This part ends a diffusion pump's backing line, on top of a vertical 139.7 × 5.6 mm steel pipe, and bolts up to the plant's plain-faced 4 inch ASA flange. The plant fixes an outside of 228.6 mm, a thickness of 19 mm and eight 19.05 mm holes on a 190.5 mm circle, straddling the line to the pump's axis; the pipe's end comes to 13 mm below the sealing face, and a 133 × 3 mm fluoroelastomer O-ring must seal vacuum inside against 1 bar outside. Yearly need: 60.

The counterface is plain, so the O-ring's groove has to be in this flange. It is 2.3 mm deep, which squeezes the 3 mm cord by 0.7 / 3 = 23%. Its inner wall, 134.9 mm across, stretches the ring by about 1% so that it stays put, and backs it against the pull of the vacuum. The groove is 9.5 mm wide and leaves 8.8 mm of flat face before the bolt holes.

At the back a register 141 mm wide and 6 mm deep centres the pipe for welding. The 128.5 mm bore continues the pipe's own, so there is no step in the gas path. Between groove and register 10.7 mm of steel remain.

Mild steel S235 welds readily to the pipe. The flange is turned from a ring, but groove and bolt holes are cut only after welding, because the heat would distort a finished groove.

The model, in FreeCAD:

```python
"""Foreline flange, drawn upside down: the sealing face lies on z = 0, and the pipe enters from above, down to z = 13."""

import math

import FreeCAD as App
import Part
from FreeCAD import Vector

OUTLET = dict(od=228.6, bore=128.5, t=19, circle=190.5, n=8, hole=19.05, groove=134.9, wide=9.5, deep=2.3, seat=141, sunk=6)  # ASA 4 inch


def turned(outside, inside):
    """Revolves rows of (radius, height), both listed upward."""
    points = [Vector(r, 0, z) for r, z in outside + inside[::-1]]
    profile = Part.Face(Part.makePolygon(points + points[:1]))
    return profile.revolve(Vector(0, 0, 0), Vector(0, 0, 1), 360)


def disk(d, t, bore=0):
    """A disk, ring or tube."""
    p = Part.makeCylinder(d / 2, t)
    if bore:
        p = p.cut(Part.makeCylinder(bore / 2, t))
    return p


def flange(od, bore, t, circle, n, hole, groove, wide, deep, seat, sunk):
    p = turned([(od / 2 - 1, 0), (od / 2, 1), (od / 2, t - 1), (od / 2 - 1, t)], [(bore / 2, 0), (bore / 2, t - sunk), (seat / 2, t - sunk), (seat / 2, t)])
    p = p.cut(disk(groove + 2 * wide, deep, groove))
    for i in range(n):
        a = math.radians(180 / n + i * 360 / n)
        place = Vector(circle / 2 * math.cos(a), circle / 2 * math.sin(a), 0)
        p = p.cut(Part.makeCylinder(hole / 2, t, place))
    return p


result = flange(**OUTLET)
Part.show(result)
```
